Design a pawl that holds a drawn-out server on its rail. Each rail has two, facing each other, the second being the first turned over: 400,000 a year.

Origin at the pivot, a pin with a 5 mm shoulder and 2.2 mm under its head. A steel lug, 8 mm long and 1.5 mm thick, lies at y −5.7 to −7.2. Locked, its near end is at x 23, and it may strike the pawl toward the pivot with 1.4 kN. Before that, the lug arrives from the pivot side and must push the pawl aside by itself.

To release, a round finger of 2 mm radius, centred at x −18, y 2.8, moves 2.2 mm toward the pivot and must raise the pawl clear of the lug. A spring with a 3.2 mm bore pushes toward +x along y 12.3, its end at x −2. The member's side bend backs the pawl at about y −7.6. Sliding links begin at y 14.7.

The blow lands on 1.5 × 1.8 mm of the tip, about 520 MPa, so this is hardened C45, blanked from 2 mm strip. That leaves 0.2 mm of play under the pin's head.

The tip is a square face at x 22, 1 mm short of the lug. The lug pushes below the pivot's centre, which turns the pawl further in, against the side bend, so a pull can't open it. The underside slopes from y −5.2 near the pivot to −7.5 at the tip, and the arriving lug climbs it.

The tail has a 40° ramp that already touches the finger at rest. A 2.2 mm push turns the pawl nearly 9° and raises the tip about 3.4 mm, where 1.8 mm is needed.

An upright arm carries the spring on a tongue 2.4 mm wide. It ends at y 14.3, below the links.

The part in OpenSCAD (millimetres):

```openscad
// Pawl. A link's finger slides up the ramp of its tail, and so lifts its tip.

$fn = 96;

LOCK_T = 2;
PLAY = 0.2;
SHOULDER = 5;
SPRING_L = 14;
SPIGOT_W = 2.4;
SPIGOT_L = 2;
BOSS = 5.2;
PAWL_Y = -7.6;
PAWL_REACH = 22;
PAWL_DROP = 7.5;
PAWL_ARM = 2;
PAWL_RAMP = 40;
SPRING_Y = 4.7;
FINGER_R = 2;
FINGER_Y = 2.8;
eps = 0.01;

function unit(v) = v / norm(v);

// Arc of the given radius that rounds corner p between its neighbours a and b.
function fillet(a, p, b, radius) =
    let (u = unit(a - p), v = unit(b - p),
         half = acos(u * v) / 2,
         inward = unit(u + v),
         centre = p + inward * radius / sin(half),
         middle = atan2(-inward[1], -inward[0]),
         sweep = sign(cross(v, u)) * (180 - 2 * half),
         steps = ceil(abs(sweep) * $fn / 360))
    [for (i = [0 : steps])
        let (angle = middle + sweep * (i / steps - 0.5))
        centre + radius * [cos(angle), sin(angle)]];

// A plate from corners [x, y] or [x, y, radius], anticlockwise.
module plate(corners, r = 0.8) {
    n = len(corners);
    xy = [for (corner = corners) [corner[0], corner[1]]];
    linear_extrude(LOCK_T)
        polygon([for (i = [0 : n - 1])
            each fillet(xy[(i + n - 1) % n], xy[i], xy[(i + 1) % n],
                        len(corners[i]) > 2 ? corners[i][2] : r)]);
}

// Corners, anticlockwise, of the tongue that centres a spring.
function spigot(x, y, length = SPIGOT_L) =
    [[x, y + SPIGOT_W / 2, 0.3], [x - length, y + SPIGOT_W / 2, 0.8],
     [x - length, y - SPIGOT_W / 2, 0.8], [x, y - SPIGOT_W / 2, 0.3]];

y = SPRING_Y - PAWL_Y;
c = cos(PAWL_RAMP);
s = sin(PAWL_RAMP);
touch = [-PAWL_ARM - SPRING_L - FINGER_R + FINGER_R * s, FINGER_Y - FINGER_R * c];
foot = touch - 1.7 * [c, s];
top = touch + 6 * [c, s];

difference() {
    plate([[-1, -BOSS, 4], [4, -BOSS, 3], [PAWL_REACH - 3, -PAWL_DROP, 2],
           [PAWL_REACH, -PAWL_DROP, 0.4], [PAWL_REACH, -2.5],
           [PAWL_ARM, 6.5, 2], [PAWL_ARM, y + 2], [-PAWL_ARM, y + 2, 0.4],
           each spigot(-PAWL_ARM, y), [-PAWL_ARM, top[1], 1.5],
           [top[0], top[1], 2], foot, [foot[0], -2.2]]);
    translate([0, 0, -eps])
        cylinder(d = SHOULDER + PLAY, h = LOCK_T + 2 * eps);
}
```
